- Protects the encoder at the back of a servo motor and carries its cable socket. IP67, about 95 °C.
- Datum: the shield's flat rear face, z = 0, cover toward −z, y up. The face is 59 mm square, with R5.7 corner channels about a 70 circle.
- Inside: board 44 across to z −9.2, connector and wire loop to z −13.5.
- Shield: four M2 threads at (−16, 26.4) every 90°, 3 mm deep, with 2 mm free behind them for the screws' tips; 2.2 mm locating holes, 2 mm deep, on radius 25, on the diagonals.
- Screw heads 4.5 across and 2.5 high stand on the shield at (15.2, 25.5) every 90°.
- Gasket: 1.5 mm rubber, to be squeezed 20 %.
- Socket on top, centred at x −4.4, z −7.4, block 4.4 × 7.1. Two 1.6 mm tapping screws at (−5.3, 1.1) and (5.3, −1.1) from its centre, fitted once. The plug's two M2 screws, at (−5.3, −3.9) and (5.3, 3) from it, are undone often.
- Length limit: z −27.
- Yearly need: 60,000.

Heat, a closed shape and 60,000 a year point to a moulding in flame-retardant PBT-GF30. It draws along the motor's axis, with 3° of taper on its walls; one slide forms the socket's opening.

The gasket lies in a rebate 1.2 mm deep, and the rim outside it sits on the shield. The 1.5 mm rubber is therefore squeezed by 20 % however hard the screws are driven. Four 1.8 mm pegs hold the gasket and place the cover in the shield's holes.

The side wall is 2.6 mm and passes inboard of all eight screws, so they stay outside the seal. The cover screws sit in corner pockets with floors 8 mm behind the rim. An M2 × 12 then reaches through the 3 mm of thread.

Two inside ribs thicken the wall under the socket. They take pilot holes for its tapping screws, and 3 mm holes for brass inserts, because the plug's screws would wear out threads in plastic.

The part in build123d (millimetres):

```python
"""Encoder cover."""

import functools
from math import cos, radians, sin, tan
from build123d import *

BOLT_CIRCLE = 70
HOUSING_L, SHIELD_T, BODY_L = 55, 3, 74.5  # from the mounting face: to the shield, the shield's rim, to the back of the cover
LEAD_IN = 0.4
REAR_HALF, REAR_LOBE, REAR_LOBE_R, REAR_CHANNEL_R = 29.5, 19.05, 3, 5.7  # section of shield and cover
SHIELD_SCREW_AT = (15.2, 25.5)
COVER_SCREW_AT = (-16, 26.4)
GASKET_GAP = 1.2
GASKET_LAND = 1.8
COVER_TAPER, COVER_WALL, COVER_SIDE, COVER_EDGE, COVER_CORNER = 3, 2, 2.6, 0.8, 1.8
COVER_PEG_R, COVER_PEG_D, COVER_PEG_L, COVER_RIB_W = 25, 1.8, 1.8, 2.6  # four pegs carry the gasket and place the cover
POCKET_FLOOR, POCKET_R, POCKET_WALL = 8, 3.2, 1.8
HEAD_ROOM_D, HEAD_ROOM_DEPTH = 5, 14.5
SIGNAL_X, SIGNAL_Z, SIGNAL_SCREWS = -4.4, -65.4, [(-5.3, -3.9), (5.3, 3)]
SIGNAL_WINDOW, SIGNAL_WINDOW_R = (4.6, 7.4), 1.6  # passes the harness plug with its wires
SIGNAL_BOSS_W, SIGNAL_BOSS_END, SIGNAL_BOSS_Y = 6, 3.2, 23  # they and the window leave 1.5 of plastic round each insert
PILOT_HOLE_D, PILOT_HOLE_DEPTH = 1.25, 4.8  # for the socket's screws, which are fitted once
INSERT_D = 3
INSERT_HOLE_DEPTH = 3.7
SIGNAL_EAR_R = 5.4
SIGNAL_EAR_TURN = 12
SHIELD_REAR = -HOUSING_L - SHIELD_T
COVER_Z = SHIELD_REAR
COVER_L = BODY_L + COVER_Z
CLEARANCE = {2: 2.4, 2.5: 2.9, 3: 3.4}
FOOT, HEAD = (Align.CENTER, Align.CENTER, Align.MIN), (Align.CENTER, Align.CENTER, Align.MAX)


def slope(degrees):
    return tan(radians(degrees))


def turned(point, degrees):
    """A point in the plane, turned about the origin."""
    c, s = cos(radians(degrees)), sin(radians(degrees))
    return point[0] * c - point[1] * s, point[0] * s + point[1] * c


def around(point, count, start=0):
    """Evenly spaced places round the axis."""
    return [turned(point, start + k * 360 / count) for k in range(count)]


def level(y):
    """A plane that faces up at height y; its x is the motor's x, and its y points to the rear."""
    return Plane((0, y, 0), x_dir=(1, 0, 0), z_dir=(0, 1, 0))


def half_section(points, rounds=()):
    """A profile of (radius, z) to revolve about z; rounds: (corner, radius)."""
    with BuildSketch(Plane.XZ) as section:
        Polygon(*points, align=None)
        for corner, radius in rounds:
            fillet(section.vertices().sort_by_distance((*corner, 0))[0], radius)
    return section.sketch


def drafted(sketch, amount, angle):
    """Each face of a sketch extruded, with walls that lean in by the draft angle."""
    solids = []
    for face in sketch.faces():
        with BuildPart() as part:
            extrude(face, amount)
            draft([f for f in part.faces() if abs(f.normal_at().dot(face.normal_at())) < 0.5], Plane(face), angle if amount > 0 else -angle)
        solids += part.solids()
    return solids


def blind_hole(d, depth, tap=None, tap_depth=0, point=140):
    """A drilled hole from z = 0 downward, with its point and its thread."""
    points = [(0, 0), (tap / 2, 0), (tap / 2, -tap_depth), (d / 2, -tap_depth)] if tap else [(0, 0), (d / 2, 0)]
    with BuildPart() as hole:
        revolve(half_section([*points, (d / 2, -depth), (0, -depth - d / 2 / slope(point / 2))]), Axis.Z)
    return hole.part


def body_section(half, lobe, lobe_r, channel_r):
    """The square of the body, with a channel in each corner."""
    with BuildSketch() as section:
        Rectangle(2 * half, 2 * lobe)
        Rectangle(2 * lobe, 2 * half)
        corners = section.vertices().group_by(lambda v: round(max(abs(v.X), abs(v.Y)), 3))
        fillet(corners[-1], lobe_r)
        fillet([section.vertices().sort_by_distance(v)[0] for v in corners[0]], channel_r)
    return section.sketch


def rear_section():
    return body_section(REAR_HALF, REAR_LOBE, REAR_LOBE_R, REAR_CHANNEL_R)


BOLT_HOLES = around((BOLT_CIRCLE / 2, 0), 4, 45)
SHIELD_SCREWS, COVER_SCREWS = around(SHIELD_SCREW_AT, 4), around(COVER_SCREW_AT, 4)
COVER_PEGS = around((COVER_PEG_R, 0), 4, 45)
SIGNAL_SOCKET_SCREWS = around((-SIGNAL_EAR_R, 0), 2, -SIGNAL_EAR_TURN)
UPRIGHT = Rot(-90, 0, 0)  # turns a piece's z upward
SIGNAL_SEAT = Pos(SIGNAL_X, REAR_HALF + (SIGNAL_Z - COVER_Z) * slope(COVER_TAPER), SIGNAL_Z - COVER_Z) * Rot(-COVER_TAPER, 0, 0)  # on the cover


def cover_inside(grow=0):
    """The inside of the cover's rim: an even wall that passes inboard of all eight screws."""
    with BuildSketch() as outline:
        Rectangle(2 * (REAR_HALF - COVER_SIDE), 2 * (REAR_HALF - COVER_SIDE))
        with Locations(*BOLT_HOLES):
            Circle(REAR_CHANNEL_R + COVER_SIDE, mode=Mode.SUBTRACT)
        with Locations(*SHIELD_SCREWS):
            Circle(HEAD_ROOM_D / 2 + COVER_SIDE, mode=Mode.SUBTRACT)
        with Locations(*COVER_SCREWS):
            Circle(POCKET_R + POCKET_WALL, mode=Mode.SUBTRACT)
        fillet(outline.vertices(), COVER_CORNER)
        if grow:
            offset(amount=grow)
    return outline.sketch


@functools.cache
def cover_room():
    """The room inside the cover"""
    with BuildPart() as room:
        add(drafted(cover_inside(), COVER_WALL - COVER_L, COVER_TAPER))
        fillet(room.edges().group_by(Axis.Z)[0], 0.6)
        # ribs that take the screws of the encoder's socket and plug
        for (x, z), (_, socket_z) in zip(SIGNAL_SCREWS, SIGNAL_SOCKET_SCREWS):
            top = SIGNAL_Z - COVER_Z + max(z, socket_z) + SIGNAL_BOSS_END
            with BuildSketch(mode=Mode.PRIVATE) as rib:
                with Locations((SIGNAL_X + x, SIGNAL_BOSS_Y)):
                    RectangleRounded(SIGNAL_BOSS_W, 8, 1, align=(Align.CENTER, Align.MIN))
            add(drafted(Plane.XY.offset(top) * rib.sketch, -COVER_L - top, -1), mode=Mode.SUBTRACT)
        # ribs under the pegs
        with BuildSketch(mode=Mode.PRIVATE) as ribs:
            with PolarLocations(COVER_PEG_R + 1.5, 4, 45):
                SlotCenterToCenter(3, COVER_RIB_W)
        add(drafted(Plane.XY.offset(-GASKET_GAP) * ribs.sketch, GASKET_GAP - COVER_L, -0.6), mode=Mode.SUBTRACT)
    return room.part


@functools.cache
def cover_window():
    """The opening for the encoder socket, drawn upward."""
    with BuildPart() as window:
        with BuildSketch(mode=Mode.PRIVATE) as outline:
            with Locations((SIGNAL_X, COVER_Z - SIGNAL_Z)):
                RectangleRounded(*SIGNAL_WINDOW, SIGNAL_WINDOW_R)
        add(drafted(level(SIGNAL_BOSS_Y - 1) * outline.sketch, 25, -0.6))
    return window.part


@functools.cache
def cover_moulding():
    with BuildPart() as cover:
        add(drafted(rear_section(), -COVER_L, COVER_TAPER))
        fillet(cover.edges().group_by(Axis.Z)[0], COVER_EDGE)
        add(cover_room(), mode=Mode.SUBTRACT)
        # rebate for the gasket; the rim outside it sits on the shield
        extrude(cover_inside(GASKET_LAND), -GASKET_GAP, mode=Mode.SUBTRACT)
        with Locations(*[(x, y, -GASKET_GAP) for x, y in COVER_PEGS]):
            Cylinder(COVER_PEG_D / 2, GASKET_GAP + COVER_PEG_L, align=FOOT)
        chamfer(cover.edges().group_by(Axis.Z)[-1], LEAD_IN)
        # stepped pockets and holes for the cover screws
        with BuildSketch(mode=Mode.PRIVATE) as pockets:
            with PolarLocations(0, 4):
                with Locations((COVER_SCREW_AT[0] + POCKET_R, COVER_SCREW_AT[1] - POCKET_R)):
                    RectangleRounded(10, 10, POCKET_R, align=(Align.MAX, Align.MIN))
        add(drafted(Plane.XY.offset(-POCKET_FLOOR) * pockets.sketch, POCKET_FLOOR - COVER_L - 1, -1), mode=Mode.SUBTRACT)
        with Locations(*COVER_SCREWS):
            Cone(CLEARANCE[2] / 2 - 0.1, CLEARANCE[2] / 2, POCKET_FLOOR, align=HEAD, mode=Mode.SUBTRACT)
        # room for the heads of the shield screws
        with Locations(*SHIELD_SCREWS):
            Cone(HEAD_ROOM_D / 2 - HEAD_ROOM_DEPTH * slope(COVER_TAPER), HEAD_ROOM_D / 2, HEAD_ROOM_DEPTH, align=HEAD, mode=Mode.SUBTRACT)
        add(cover_window(), mode=Mode.SUBTRACT)
    return cover.part


with BuildPart() as cover:
    add(cover_moulding())
    with Locations(*[SIGNAL_SEAT * Pos(x, 0, z) * UPRIGHT for x, z in SIGNAL_SOCKET_SCREWS]):
        add(blind_hole(PILOT_HOLE_D, PILOT_HOLE_DEPTH, point=118), mode=Mode.SUBTRACT)
    with Locations(*[SIGNAL_SEAT * Pos(x, 0, z) * UPRIGHT for x, z in SIGNAL_SCREWS]):
        add(blind_hole(INSERT_D, INSERT_HOLE_DEPTH, point=118), mode=Mode.SUBTRACT)

result = cover.part
```
